A desktop milling machine has a base of 3.4 mm mild steel sheet standing on four rubber feet, and this part joins one foot to one corner of the base. Measured from the axis of the foot's M6 stud, which is 6 mm long, the side wall's inner face is 23.6 mm away and the end wall's is 26 mm away at the part's top face, at right angles to it; the rear end wall is upright, the front one leans 10 degrees inward toward the top, and one part must serve left and right corners alike. The foot's flat top is 42 mm across, an uneven bench can put half of the 23 kg total on one foot, about 115 N, and 800 are needed a year for dry indoor use.

The part has to give the stud a thread and pass 115 N into two thin walls. I laser-cut it from 6.35 mm mild steel, tap it M6 and weld it to both walls. The thickness takes the whole 6 mm stud, six turns, without a separate nut.

If the end wall alone carried the load, bending there would be 115 × 26 / (45.6 × 6.35² / 6) = 10 MPa, so strength doesn't set the thickness.

The two free sides lie 22 mm from the stud, 1 mm beyond the foot's edge, and their common corner is rounded to 10 mm. The plate is flat and its thread goes right through, so turning it over makes the opposite hand. Its edges stay square: at the leaning front wall this leaves 6.35 × tan 10° = 1.1 mm open at the lower edge, which the weld fills from below.

CAD program (build123d, mm):

```python
"""Foot plate. Welded to two walls; +x is the side wall, +y the end wall."""

from math import radians, tan
from build123d import *

HEAVY = 3.42
CROSS_T = 6.35
BASE_W = 344
SIDE_INSIDE = BASE_W / 2 - HEAVY
FOOT_X = 145
FOOT_INSET = 26
FOOT_STUD = 6
FOOT_PLATE_T, FOOT_PLATE_REACH = CROSS_T, 22
DOWN = (0, 0, -1)
LOW = (Align.CENTER, Align.CENTER, Align.MIN)
CUT = Mode.SUBTRACT


def frame(at, z_dir, x_dir=None):
    return Plane(at, x_dir=x_dir, z_dir=z_dir).location


def outline(*corners, on=Plane.XY):
    """A sketch through corners (u, v) or (u, v, radius)."""
    if sum(a[0] * b[1] - a[1] * b[0] for a, b in zip(corners, corners[1:] + corners[:1])) < 0:
        corners = corners[::-1]
    with BuildSketch(on) as sketch:
        Polygon(*[c[:2] for c in corners], align=None)
        for u, v, radius in (c for c in corners if len(c) == 3):
            fillet(sketch.vertices().sort_by_distance((u, v, 0))[0], radius)
    return sketch.sketch


def holes(points, way, d, depth, point=False):
    """Holes of diameter d that run from each point along way; point: they end in a drill's cone."""
    with Locations(*[frame(p, way) for p in points]):
        Cylinder(d / 2, depth, align=LOW, mode=CUT)
        if point:
            with Locations((0, 0, depth)):
                Cone(d / 2, 0, d / 2 / tan(radians(59)), align=LOW, mode=CUT)


side, reach = SIDE_INSIDE - FOOT_X, FOOT_PLATE_REACH
with BuildPart() as plate:
    extrude(outline((side, FOOT_INSET), (-reach, FOOT_INSET), (-reach, -reach, 10), (side, -reach)), FOOT_PLATE_T / 2, both=True)
    holes([(0, 0, FOOT_PLATE_T / 2)], DOWN, FOOT_STUD, FOOT_PLATE_T)

result = plate.part
```
